Three ribbed drums massage the sole of the foot through windows in a steel deck, and a thin layer must keep socks and dust out of them. With the middle drum's centre as datum, the drums lie 64 mm apart along the foot. Each is 62 mm across and 90 mm long, and stands 7 mm proud of the deck. A frame clamps the layer round its edge with eight screws of 4.2 mm: 67 mm to each side, at 106 and 26 mm toward the heel and at 38 and 102 mm toward the toes. The deck's free surface ends 78 mm to each side, 120 mm toward the heel and 174 mm toward the toes, at a nose that is narrower than that from 146 mm on. The drums turn at 30 rpm and can drag with 65 N under a foot of 80 N. Needed: 3,000 a year.

The layer has to let the ribs be felt and slide over them, so it is a slick fabric, 1 mm thick. Stretched flat, it would lie hard on the drums and brake them. I form it over a last, with a raised field that has room for them.

Where they come through the deck, the drums cover about 167 x 90 mm. The field is 190 x 112 mm at its foot and 175 x 97 mm at its top, with sloping sides, and 7.5 mm high inside. That leaves half a millimetre over the drums.

Round it lies a flat hem, 232 x 152 mm overall, for the clamping frame. The frame grips the hem all round, so the 65 N of drag doesn't hang on the holes. These are 4.4 mm, cut with a hollow drill after forming.

The part in build123d (millimetres):

```python
"""Sole cloth. A slick cloth over the drums; its hem is clamped to the deck all round.
The origin lies on the deck's face, 24 above the middle drum's centre; x runs toward the heel and z up."""

import math
from build123d import *

MODULE = 2
CLOTH_T = 1
FOOT_X_OUT = 83
FOOT_FRONT = -330
SOLE_TEETH = 32
SOLE_FIRST = -152
SOLE_DRUM_HALF = 45
HEEL_V = -84
SOLE_RISE = 7
DECK_SCREWS = [(side * 67, v) for side in (-1, 1) for v in (-110, -190, -254, -318)]
SOLE_V = [SOLE_FIRST - k * MODULE * SOLE_TEETH for k in range(3)]


def neighbours(points):
    return zip(points[-1:] + points[:-1], points, points[1:] + points[:1])


def rounded(points, radius=0):
    """A polygon whose corners have one radius, or each its own as a third number."""
    edges, ends = [], []
    for a, p, b in neighbours(list(points)):
        r, (a, p, b) = p[2] if len(p) > 2 else radius, (Vector(*q[:2]) for q in (a, p, b))
        back, on = (a - p).normalized(), (b - p).normalized()
        half = math.acos(back.dot(on)) / 2
        reach = r / math.tan(half)
        ends.append((p + back * reach, p + on * reach))
        if r:
            edges.append(Edge.make_three_point_arc(ends[-1][0], p + (back + on).normalized() * (r / math.sin(half) - r), ends[-1][1]))
    return facing_up(Face(Wire(edges + [Edge.make_line(p[1], b[0]) for _, p, b in neighbours(ends)])))


def facing_up(face):
    return face if face.normal_at().Z > 0 else -face


def drafted(low_face, low, high_face, high):
    return Solid.make_loft([low_face.outer_wire().moved(Pos(0, 0, low)), high_face.outer_wire().moved(Pos(0, 0, high))], ruled=True)


def corner_list(u0, u1, v0, v1):
    return [(u0, v0), (u1, v0), (u1, v1), (u0, v1)]


def pierced(outline, holes):
    return outline.make_holes([Wire.make_circle(d / 2, Plane((u, v, 0))) for u, v, d in holes])


def deck_screws(d):
    return [(v - SOLE_V[1], x, d) for x, v in DECK_SCREWS]


SOLE_FIELD, SOLE_HEM = (2 * MODULE * SOLE_TEETH + 62, 2 * SOLE_DRUM_HALF + 22), corner_list(FOOT_FRONT - SOLE_V[1], HEEL_V - 14 - SOLE_V[1], 7 - FOOT_X_OUT, FOOT_X_OUT - 7)


def sole_field(more):
    return rounded(corner_list(-SOLE_FIELD[0] / 2 - more, SOLE_FIELD[0] / 2 + more, -SOLE_FIELD[1] / 2 - more, SOLE_FIELD[1] / 2 + more), 12 + more)


def sole_hump(out):
    """The room of the drums under the cloth, or what lies so far outside it."""
    return drafted(sole_field(0.4 * out), out, sole_field(0.4 * out - SOLE_RISE - 0.5), SOLE_RISE + 0.5 + out)


with BuildPart() as cloth:
    extrude(pierced(rounded(SOLE_HEM), deck_screws(4.4)), CLOTH_T)
    add(sole_hump(CLOTH_T))
    add(sole_hump(0), mode=Mode.SUBTRACT)

result = cloth.part
```
